Two charge-air pipes on our diesel generator set end in a rubber hose, and the boost tries to push each joint apart. A steel link bridges the hose. I need the piece that ties this link to the pipe.

- **Pipe:** mild steel tube, 101.6 mm outside, 4 mm wall. Your piece stands 79 mm from the pipe's mouth; the hose covers the first 49 mm.
- **Link:** its underside lies 74 mm from the pipe's axis. It is 5 mm thick and 25 mm wide, with a 10 mm hole for an M8 bolt 20 mm long.
- **Load:** 2.5 bar on the joint gives 0.25 × π/4 × 101.6² = 2.0 kN along the pipe. All of it goes through your piece.

The pipe must stay airtight. Expect engine vibration and indoor air. We need 800 a year.

The piece is a short post that takes 2.0 kN sideways at its top, holds an M8 bolt and leaks no air. It is round, so I turn it from bar. Mild steel welds readily to the pipe.

It is 20 mm across and 29 mm long, and sits in a hole in the pipe. Its foot lies 45 mm from the pipe's axis, just inside the bore's 46.8 mm radius, so the full thickness of the wall surrounds it.

The link's middle is 25.7 mm above the pipe's surface. That gives 2,030 N × 25.7 mm = 52 N m, or about 66 MPa in the solid 20 mm section, which is low for this steel.

The thread is blind. It goes 18 mm deep, where the bolt needs 15, and the 11 mm of solid metal below it keeps the air in. The boss is coated together with its pipe, with the thread masked.

The model, in CadQuery:

```python
"""Link boss."""

import cadquery as cq

LINK_BOSS_D = 20
LINK_BOSS_H = 29
LINK_TAP = 18

result = (
    cq.Workplane("XY")
    .circle(LINK_BOSS_D / 2)
    .extrude(LINK_BOSS_H)
    .faces(">Z")
    .edges()
    .chamfer(0.5)
    .faces(">Z")
    .workplane(origin=(0, 0, LINK_BOSS_H))
    .circle(8 / 2)
    .cutBlind(-LINK_TAP)
)
```
